Four of these uprights, 120 a year, hold the deck of a mobile robot above its floor plate. Taking the floor plate's top as zero, the deck's underside is at 360 mm, both plates have a hole for an M8 screw on the upright's axis, a shelf with a 31 mm square opening surrounds it at 200 mm, and brackets with 6.6 mm holes bear on a plane 15 mm from the axis at heights of 90, 122 and 184 mm. A 250 N push high on the robot's superstructure puts about 450 N of push or pull along each upright, and 63 N sideways at its top.

The bracket plane and the shelf opening lead to a 30 mm square section, which is a stock size of 6061-T6 bar. Sawing it to 360 mm leaves two square ends that set the deck's height and keep it parallel to the floor plate.

With both ends held, the sideways force gives 63 × 360 / 2 = 11.3 Nm at each end. Over the 15 mm from axis to edge that is 750 N on the end screw, and the axial pull makes it 1.2 kN. One M8 screw carries this easily, so each end has a single M8 thread, 24 mm deep, with 11 mm of metal round it.

The three M6 threads all lie in one face, 16 mm deep, so the bar is drilled there without turning it. All four posts are alike. Where a bracket needs the opposite side, the post is simply turned round.

CAD program (FreeCAD, mm):

```python
"""Base post."""

import FreeCAD as App
import Part
from FreeCAD import Vector

FLOOR_Z = 18
FLOOR_T = 10
SHELF_Z = 228
PLATE_Z = 388
FLOOR_TOP = FLOOR_Z + FLOOR_T
BASE_POST, BASE_POST_L, POST_END_DEPTH, POST_FACE_DEPTH, POST_BOLT_Z, POST_BOLT_PITCH = 30, PLATE_Z - FLOOR_TOP, 24, 16, 134, 32
BRACKET_RISE = 16
UP, DOWN = Vector(0, 0, 1), Vector(0, 0, -1)
TO_BACK = Vector(0, 1, 0)


def both_ends(length):
    return [(Vector(0, 0, 0), UP), (Vector(0, 0, length), DOWN)]


def bore(places, d, depth):
    """Cylinders to cut as holes, each from a point along a direction."""
    return [Part.makeCylinder(d / 2, depth, point, direction) for point, direction in places]


def span(width):
    return (-width / 2, width / 2)


POST_HOLES = [(Vector(0, -BASE_POST / 2, z - FLOOR_TOP), TO_BACK) for z in (*(POST_BOLT_Z + z for z in span(POST_BOLT_PITCH)), SHELF_Z - BRACKET_RISE)]

post = Part.makeBox(BASE_POST, BASE_POST, BASE_POST_L, Vector(-BASE_POST / 2, -BASE_POST / 2, 0))
post = post.cut(bore(both_ends(BASE_POST_L), 8, POST_END_DEPTH))
post = post.cut(bore(POST_HOLES, 6, POST_FACE_DEPTH))

result = post
Part.show(result)
```
